Two belts in series turn a robot's tool. This part takes the first belt's drive to a short vertical shaft in the arm. Heights are from the shaft's lower end, upwards.

- Shaft Ø10 mm with an M4 thread in its end, and a 3 mm key from 4.5 mm upwards that stands 1.2 mm proud.
- The next pulley's face is at 13.5 mm; this part must be clamped against it.
- Clamping: M4 screw, head 4 mm high, and a washer 13 mm across and 2.5 mm thick.
- HTD 5M belt, 9 mm wide, from −5.5 to +3.5 mm. The motor's pulley has 14 teeth and flanges; the reduction is 2.857:1.
- Room Ø69 mm up to 7 mm. From there to 11.5 mm there is only a Ø27 mm hole. A cover lies at −8.5 mm.
- 3.2 N m peak, both ways, without backlash, at 1,340 rpm.
- 1,000 a year.

A reduction of 2.857 from 14 teeth gives 40 teeth, 62.5 mm across. The motor's pulley guides the belt, so this one has no flanges and its teeth can be milled straight through. They are 11 mm wide for the 9 mm belt.

The belt runs below the frame's floor, while the next pulley sits above it. A 22 mm hub therefore passes through the 27 mm hole and brings the total height to 20 mm.

The cover leaves little room for the screw. A recess 14 mm across and 6 mm deep takes the washer and nearly all of the head, which stands out 0.5 mm and stays 1.5 mm off the cover. The recess floor lies 0.5 mm below the shaft's end, so the washer presses on the pulley and not on the shaft.

At peak, the key pushes with 3.2 / 0.005 = 640 N on about 1.2 × 7.5 mm, or 71 MPa, which 6061-T6 bears. The keyway is broached, and hard anodising protects the teeth.

The part in build123d (millimetres):

```python
"""Intermediate pulley, its lower face on z = 0; the shaft's lower end is at z = 6.5."""

import math
from build123d import *

CENTRE = [(0, 0)]


def disc(diameter, x=0, y=0):
    return [(x, y, diameter / 2)]


IDLER_KEY = (3, 25)
KEY_SEAT = {5: (3, 2.3), 3: (1.8, 1.4)}  # DIN 6885 depths in shaft and hub
BELT_PITCH = 5
BELT_LAND = 0.57
GROOVE_R, GROOVE_DEPTH, GROOVE_FLARE, GROOVE_TIP_R = 1.5, 2.2, 6, 0.4  # HTD 5M groove without backlash: the anodising takes up the last 0.03
GROOVE_INSET = BELT_LAND + GROOVE_DEPTH - GROOVE_R
J4_OUT_BELT = dict(large=56, small=16, teeth=69, width=12, z=218)
J4_IN_BELT = dict(large=40, small=14, teeth=63, width=9, z=197)
BELT_SIDE = 1
PULLEY_FLANGE_T = 1


def pitch_radius(teeth):
    return teeth * BELT_PITCH / (2 * math.pi)


IDLER_END_D = 10
IDLER_HUB_D = 22
IDLER_RECESS = (14, 6)


def tangents(circles):
    """The outward normal, as an angle, of the tangent from each circle to the next."""
    return [math.atan2(b[1] - a[1], b[0] - a[0]) - math.acos((a[2] - b[2]) / math.dist(a[:2], b[:2]))
            for a, b in zip(circles, circles[1:] + circles[:1])]


def outline(circles, z=0):
    """The face inside an outline, at height z."""
    def on(circle, a):
        return Vector(circle[0] + circle[2] * math.cos(a), circle[1] + circle[2] * math.sin(a), z)
    if len(circles) == 1:
        return Face(Wire.make_circle(circles[0][2], Plane(origin=(*circles[0][:2], z))))
    normals, edges = tangents(circles), []
    for k, circle in enumerate(circles):
        start, end = normals[k - 1], normals[k]
        edges.append(Edge.make_three_point_arc(on(circle, start), on(circle, start + (end - start) % math.tau / 2), on(circle, end)))
        edges.append(Edge.make_line(on(circle, end), on(circles[(k + 1) % len(circles)], end)))
    return Face(Wire(edges))


def holes(points, diameter, z0, z1, plane=Plane.XY):
    extrude([plane * outline(disc(diameter, *p), z0) for p in points], amount=z1 - z0, dir=plane.z_dir, mode=Mode.SUBTRACT)


def turned(*profile, mode=Mode.ADD):
    """A body of revolution about z, from (diameter, height) corners."""
    revolve(Face(Wire.make_polygon([(d / 2, 0, z) for d, z in profile])), Axis.Z, mode=mode)


def tube(outer, inner, z0, z1, mode=Mode.ADD):
    turned((inner, z0), (outer, z0), (outer, z1), (inner, z1), mode=mode)


def block(x0, x1, y0, y1, z0, z1, mode=Mode.ADD):
    add(Solid.make_box(x1 - x0, y1 - y0, z1 - z0, Plane(origin=(x0, y0, z0))), mode=mode)


def hub_keyway(bore, width, z0, z1):
    block(0, bore / 2 + KEY_SEAT[width][1], -width / 2, width / 2, z0, z1, Mode.SUBTRACT)


def pulley_diameter(teeth):
    return round(2 * (pitch_radius(teeth) - BELT_LAND), 2)


def face_width(belt):
    return belt["width"] + 2 * BELT_SIDE


def toothed(teeth, bore, z0, z1, start=0):
    """A pulley's rim: round-bottomed grooves with flared flanks and rounded tips."""
    centre, rim = pitch_radius(teeth) - GROOVE_INSET, pulley_diameter(teeth) / 2
    groove = outline([(centre, 0, GROOVE_R), (centre + 2, 0, GROOVE_R + 2 * math.sin(math.radians(GROOVE_FLARE)))])
    with BuildSketch(Plane.XY.offset(z0)) as wheel:
        with Locations(Rot(0, 0, start)):
            Circle(rim)
        with PolarLocations(0, teeth, start):
            add(groove, mode=Mode.SUBTRACT)
        fillet([v for v in wheel.vertices() if math.hypot(v.X, v.Y) > rim - 0.01], GROOVE_TIP_R)
        Circle(bore / 2, mode=Mode.SUBTRACT)
    extrude(wheel.sketch, amount=z1 - z0, dir=(0, 0, 1))


IDLER_PULLEY_Z = J4_IN_BELT["z"] - BELT_SIDE
PINION_Z = J4_OUT_BELT["z"] - BELT_SIDE - PULLEY_FLANGE_T
IDLER_PULLEY_H = PINION_Z - IDLER_PULLEY_Z

with BuildPart() as pulley:
    toothed(J4_IN_BELT["large"], IDLER_END_D, 0, face_width(J4_IN_BELT))
    tube(IDLER_HUB_D, IDLER_END_D, 0, IDLER_PULLEY_H)
    holes(CENTRE, IDLER_RECESS[0], 0, IDLER_RECESS[1])
    hub_keyway(IDLER_END_D, IDLER_KEY[0], 0, IDLER_PULLEY_H)

result = pulley.part
```
